A drilling rig's slewing drive sits on a loose upright bulkhead, 25 mm thick, and I need the piece that ties each side of it to the frame. Measure from the frame's midplane and the rail's top.

The rail is a tube 80 wide with a 4 mm wall; its inner wall is 200 from the midplane. A gusset 10 thick stands on that wall, from 190 to 200, and rises 290. Its rear edge is flush with the bulkhead's front face. The bulkhead's edge is at 250. It has through-tapped M16 holes at 226, at heights 35, 145 and 255, for M16 × 40 bolts of class 10.9 from the front.

A stuck drill string tips the bulkhead forward and pulls the lowest bolt with 43 kN. Outdoors, muddy. 40 a year.

The piece has to take three bolts and pass their pull into two thinner neighbours without bending much. I make it a flat plate of S355, laser-cut, which welds directly to rail and gusset.

It is 15 thick. A 40 mm bolt then fills the full 25 mm of thread in the bulkhead. The inner edge lies against the gusset at 200, so each bolt is only 26 from that seam. At the top the outer edge ends at 250, level with the bulkhead. The foot widens by 15, to 65 in all, which gives the lowest bolt a longer seam on the rail where the pull is greatest. It still ends 15 inside the rail's outer wall.

The holes are 17.5, so the bulkhead can be lined up before tightening. The rear face stays unpainted, because paint under a preloaded joint creeps and the bolts lose tension.

CAD program (CadQuery, mm):

```python
"""Bulkhead jamb. It stands on a rail, against a gusset. Both jambs are bolted to one flat plate while they are welded, and their faces stay bare; the origin is under its bolts."""

import cadquery as cq

CLEAR = {3: 3.4, 5: 5.5, 6: 6.6, 8: 9, 10: 11, 12: 13.5, 16: 17.5, 20: 22}  # ISO 273 medium
RAIL_W = 80
RAIL_Y = 240
RAIL_IN = RAIL_Y - RAIL_W / 2
BULKHEAD_HALF = 250
JAMB_T, JAMB_H, JAMB_BOLT_Y, JAMB_BOLT_Z = 15, 280, 226, (35, 145, 255)  # the bulkhead is milled alone and bolted to two jambs, 6 x M16


inner, outer = RAIL_IN - JAMB_BOLT_Y, BULKHEAD_HALF - JAMB_BOLT_Y
plate = (
    cq.Workplane("XY")
    .polyline([(inner, 0), (outer + 15, 0), (outer, JAMB_H), (inner, JAMB_H)])
    .close()
    .extrude(JAMB_T)
    .edges("|Z").edges(">Y").edges(">X")
    .fillet(15)
    .faces(">Z")
    .workplane(origin=(0, 0, 0))
    .pushPoints([(0, z) for z in JAMB_BOLT_Z])
    .hole(CLEAR[16])
)

result = plate
```
